Design the tyre for the driven wheel of a classroom robot car. It runs on smooth, dusty indoor floors, at up to 0.63 m/s.

The ABS rim is 51 mm across and 8 mm wide. Round its middle runs a bead, 55.5 mm across and 2.6 mm wide. The axle is 30 mm above the floor. The chassis plate's edge is 7.8 mm inboard of the wheel's middle plane.

The wheel carries up to 2.5 N, and its motor can put 78 N mm on it when stalled. The tyre must not creep round the rim under that torque or walk off sideways. Pupils fit it by hand, without glue. We need 20,000 a year.

Grip on smooth floors and fitting by hand both ask for soft rubber, so the tyre is natural rubber, compression-moulded. It is moulded 60 mm across for the axle height and 8 mm wide like the rim. Stretched on the rim it grows to nearly 61 mm, which lifts the axle by a harmless 0.4 mm.

A groove inside fits over the rim's bead and keeps the tyre from walking off. The whole bore is 0.5 mm smaller in radius than the rim, a stretch of 2% at the bore and about 1.7% on average through the section, and friction carries the torque. With a modulus of 2 MPa and a section of 34 mm², the hoop pulls with 2 × 34 × 0.017 = 1.16 N. It then presses on the rim with 2π × 1.16 = 7.3 N in all. At a friction coefficient of 0.8 that holds 7.3 × 0.8 × 25.5 = 149 N mm, nearly twice the stall torque. This is to be tested with the real compound.

The tread has 144 cross grooves, 0.6 mm wide. They are only 0.4 mm deep, so the rubber gives way as the mould's cavity lifts off. The outer edges are rounded by 0.8 mm.

The part in CadQuery (millimetres):

```python
"""Tyre."""

from math import radians, tan
import cadquery as cq

DRAFT = 0.7
LEAN = tan(radians(DRAFT))
TYRE_D, TYRE_W, TYRE_EDGE = 60, 8, 0.8
TYRE_STRETCH = 0.5  # the bore is this much under the rim's radius, and carries the torque by friction
TREAD_COUNT, TREAD_L, TREAD_W, TREAD_DEPTH = 144, 5.4, 0.6, 0.4
RIM_D, RIM_BORE, BEAD_D, BEAD_W = 51, 47, 55.5, 2.6


def rim_section(inward=0):
    """Half a section through the rim, drafted both ways from the middle plane."""
    lean, half = LEAN * TYRE_W / 2, TYRE_W / 2
    upper = [(BEAD_D / 2, 0), (BEAD_D / 2 - 0.1, BEAD_W / 2), (RIM_D / 2, BEAD_W / 2), (RIM_D / 2 - lean, half), (RIM_BORE / 2 + lean, half), (RIM_BORE / 2, 0)]
    outline = upper + [(r, -z) for r, z in upper[-2:0:-1]]
    return cq.Workplane("XZ").polyline([(r - inward, z) for r, z in outline]).close()


inner, outer = RIM_BORE / 2 + 1, TYRE_D / 2
section = (
    cq.Sketch()
    .push([((inner + outer) / 2, 0)])
    .rect(outer - inner, TYRE_W)
    .reset()
    .vertices(">X")
    .fillet(TYRE_EDGE)
)

treads = (
    cq.Workplane("XY")
    .polarArray(TYRE_D / 2, 0, 360, TREAD_COUNT)
    .box(2 * TREAD_DEPTH, TREAD_W, TREAD_L, combine=False)
)

tyre = (
    cq.Workplane("XZ")
    .placeSketch(section)
    .revolve(360, (0, 0, 0), (0, 1, 0))
    .cut(rim_section(TYRE_STRETCH).revolve(360, (0, 0, 0), (0, 1, 0)))
    .cut(treads)
)

result = tyre
```
